We need the screw that moves a withdrawable 12 kV breaker 200 mm in its panel, indoors; 1,500 a year. Distances count back from the truck plate's face.

- A crank with a 10 mm hexagon socket grips from 8 to 22 mm.
- The screw turns in a fixed block, bore 15 mm, from 41.4 to 61.4 mm, with a 4 mm thrust washer, 15 x 28, at each end.
- The breaker carries a bronze nut, Tr20x4 left-hand, 40 mm long. Its front face starts at 84.35 mm and must stop dead at both ends.
- At both ends a lock tooth, 4.8 x 12 mm, drops from above to 6.1 mm from the axis, first between 109 and 123 mm. At the start only, an 8 mm bolt enters from the left at 116 mm, to 4.3 mm from the axis.
- Stock collars are 12 mm long, with 5 mm pins.

Design for 25 N m on a jammed crank, about 8.4 kN of thrust. It mustn't run back.

The screw has to push, hold, stop and be locked. With 4 mm of lead on an 18 mm pitch diameter its thread climbs at 4 degrees, too little to run back. Left-handed, it sends the breaker in when cranked clockwise.

It is turned from C45 and phosphated. The milled hexagon takes 25 N m with 25,000 / (0.188 x 10³) = 133 MPa.

A solid 24 mm collar runs from 65.8 to 84.35 mm. Its front takes the thrust of racking in, and its rear stops the nut. A pinned collar at 324.35 mm stops it after 324.35 - 84.35 - 40 = 200 mm. Another, in front of the block, takes the pull of racking out.

Both thread ends are chamfered to below the root, which leaves no feather edge.

The tooth has two slots, 6 mm wide, too narrow for the bolt. The bolt's own pocket is 9.7 mm long; after one turn it has moved 4 mm, and the bolt can't enter.

The part in build123d (millimetres):

```python
"""Racking screw. Tr20x4 LH, so that the crank racks the breaker in clockwise; z counts back from the truck plate, x points right and y down.

The nut stops on its shoulder and its rear collar, so that a forced crank doesn't strain the truck."""

from math import acos, atan2, cos, degrees, dist, radians, sin, tan
from build123d import *

def polar(radius, angle, centre=(0, 0)):
    return centre[0] + radius * cos(radians(angle)), centre[1] + radius * sin(radians(angle))


def heading(start, end):
    return degrees(atan2(end[1] - start[1], end[0] - start[0]))


def grid(us, vs):
    return [(u, v) for u in us for v in vs]


def both(size, middle=0):
    return middle - size, middle + size


def circle_of(diameter, count, start=0, centre=(0, 0)):
    return [polar(diameter / 2, start + 360 * k / count, centre) for k in range(count)]


CENTRE = (0, 0)
T_BEAM = 2.28
T_CROSS = 6.35
RUN = 0.05
LEAD_IN = 0.5
PIN_LEAD = 0.3
CRANK_HEX = 10
RACK = (91, 28)
BEAM_BACK = 70
BEAM_WEB = BEAM_BACK - T_BEAM
DOUBLER_FACE = BEAM_WEB - T_CROSS
RACK_TRAVEL, RACK_D, RACK_LEAD, RACK_END, RACK_JOURNAL = 200, 20, 4, 340, 15  # Tr20x4 LH
RACK_HEX = (8, 22)
RACK_THREAD = 90
RACK_ROOT = 15.5
RACK_GROOVE = RACK_LEAD / 2 + 0.15
RACK_BLOCK = 20
RACK_NUT = 40
THRUST_T = 4
THRUST_PLAY = 0.4
RACK_COLLAR = 12
RACK_PIN_D = 5
CHASSIS_Y = (78, 530)
CROSS_BACK = CHASSIS_Y[0] + T_CROSS
RACK_SHOULDER, RACK_STOP = 24, CROSS_BACK + RACK_NUT + RACK_TRAVEL
RACK_PINS = (DOUBLER_FACE - RACK_BLOCK - THRUST_T - THRUST_PLAY - RACK_COLLAR / 2, RACK_STOP + RACK_COLLAR / 2)
RACK_TOOTH = (109, 121)
RACK_SLOT_W = 6
RACK_SLOT_FLOOR = 6
RACK_SLOTS = [(RACK_TOOTH[0] + travel, RACK_TOOTH[1] + travel + 3 * RACK_LEAD) for travel in (0, RACK_TRAVEL - 11)]
MAGNET = (116, RACK[1])
MAGNET_SLOT_W = 8.5
MAGNET_SLOT_FLOOR = 4
MAGNET_SLOT = both(0.6, MAGNET[0])
THROUGH = 1000


def outline(*corners):
    """A face within corners (u, v) or (u, v, radius)."""
    turns = []
    for before, corner, after in zip(corners[-1:] + corners[:-1], corners, corners[1:] + corners[:1]):
        point = Vector(corner[:2])
        if len(corner) == 2 or not corner[2]:
            turns.append([point])
            continue
        back, on = (Vector(before[:2]) - point).normalized(), (Vector(after[:2]) - point).normalized()
        half = radians(back.get_angle(on)) / 2
        run, rise = corner[2] / tan(half), corner[2] / sin(half) - corner[2]
        turns.append([point + back * run, point + (back + on).normalized() * rise, point + on * run])
    edges = []
    for turn, following in zip(turns, turns[1:] + turns[:1]):
        if len(turn) == 3:
            edges.append(Edge.make_three_point_arc(*turn))
        if (following[0] - turn[-1]).length > 1e-6:
            edges.append(Edge.make_line(turn[-1], following[0]))
    return Face(Wire(edges))


def disc(diameter, centre=CENTRE):
    return Face(Wire.make_circle(diameter / 2, Plane((*centre, 0))))


def hexagon(flats):
    return outline(*circle_of(flats / cos(radians(30)), 6))


def arm(start, start_r, end, end_r):
    """A lever's arm: two round ends and their tangents."""
    way, spread = heading(start, end), degrees(acos((start_r - end_r) / dist(start, end)))
    heel = [polar(start_r, way + angle, start) for angle in (spread, 180, -spread)]
    toe = [polar(end_r, way + angle, end) for angle in (-spread, 0, spread)]
    return Face(Wire([Edge.make_three_point_arc(*heel), Edge.make_line(heel[2], toe[0]), Edge.make_three_point_arc(*toe), Edge.make_line(toe[2], heel[0])]))


def slot(start, end, width):
    return arm(start, width / 2, end, width / 2)


def pad(faces, start, end, plane=Plane.XY, mode=Mode.ADD):
    """Sketches faces on a main plane and extrudes them between two values of the third coordinate."""
    way = Vector([abs(value) for value in plane.z_dir])
    with BuildSketch(Plane(way * min(start, end), plane.x_dir, plane.z_dir)) as profile:
        for face in faces if isinstance(faces, list) else [faces]:
            add(face)
    extrude(profile.sketch, abs(end - start), dir=way, mode=mode)


def pocket(faces, start=-THROUGH, end=THROUGH, plane=Plane.XY):
    pad(faces, start, end, plane, Mode.SUBTRACT)


def drill(diameter, centres=(CENTRE,), start=-THROUGH, end=THROUGH, plane=Plane.XY):
    pocket(Sketch([disc(diameter, centre) for centre in centres]), start, end, plane)


def spin(face, mode=Mode.ADD, plane=Plane.XZ):
    """Revolves a section in (radius, height) about the plane's upright axis."""
    with BuildSketch(plane) as profile:
        add(face)
    revolve(profile.sketch, Axis(plane.origin, plane.y_dir), mode=mode)


def thread_turn(root, crest, width):
    """One turn of a trapezoidal groove, 30 degrees, left-handed; width is taken on the pitch line."""
    line, way = (RACK_D - RACK_LEAD / 2) / 2, 1 if crest > root else -1
    halves = [(radius, width / 2 + way * (radius - line) * tan(radians(15))) for radius in (root, crest)]
    with BuildPart() as turn:
        with BuildLine():
            Helix(RACK_LEAD, RACK_LEAD, line, lefthand=True)
        with BuildSketch(Plane.XZ):
            add(outline(*halves, *[(radius, -half) for radius, half in halves[::-1]]))
        sweep(is_frenet=True)
    return turn.part


def racking_screw_section():
    """Both ends of the thread are chamfered to below its root, so that it runs out without a feather edge."""
    journal, neck, crest, rim = [diameter / 2 for diameter in (RACK_JOURNAL - RUN, RACK_JOURNAL, RACK_D, RACK_SHOULDER)]
    tip, face, start, rise = RACK_HEX[0], DOUBLER_FACE + THRUST_T + THRUST_PLAY, RACK_THREAD + RACK_LEAD / 2, crest - neck
    return outline((0, tip), (journal - LEAD_IN, tip), (journal, tip + LEAD_IN), (journal, face), (rim - PIN_LEAD, face), (rim, face + PIN_LEAD),
                   (rim, CROSS_BACK - PIN_LEAD), (rim - PIN_LEAD, CROSS_BACK), (neck, CROSS_BACK), (neck, start), (crest, start + rise), (crest, RACK_STOP - rise),
                   (journal, RACK_STOP), (journal, RACK_END - LEAD_IN), (journal - LEAD_IN, RACK_END), (0, RACK_END))


groove = thread_turn(RACK_ROOT / 2, RACK_D / 2 + 0.3, RACK_GROOVE)
with BuildPart() as screw:
    spin(racking_screw_section())
    pocket(disc(RACK_D) - hexagon(CRANK_HEX), *RACK_HEX)
    drill(RACK_PIN_D, grid([0], RACK_PINS), plane=Plane.YZ)
    with Locations([(0, 0, z) for z in range(RACK_THREAD - RACK_LEAD, round(RACK_STOP) + RACK_LEAD // 2, RACK_LEAD)]):
        add(groove, mode=Mode.SUBTRACT)
    pocket([slot(*grid([0], ends), RACK_SLOT_W) for ends in RACK_SLOTS], -RACK_D, -RACK_SLOT_FLOOR, Plane.XZ)  # for the lock's tooth
    pocket(slot(*grid([0], MAGNET_SLOT), MAGNET_SLOT_W), -RACK_D, -MAGNET_SLOT_FLOOR, Plane.YZ)  # for the blocking magnet's bolt

result = screw.part
```
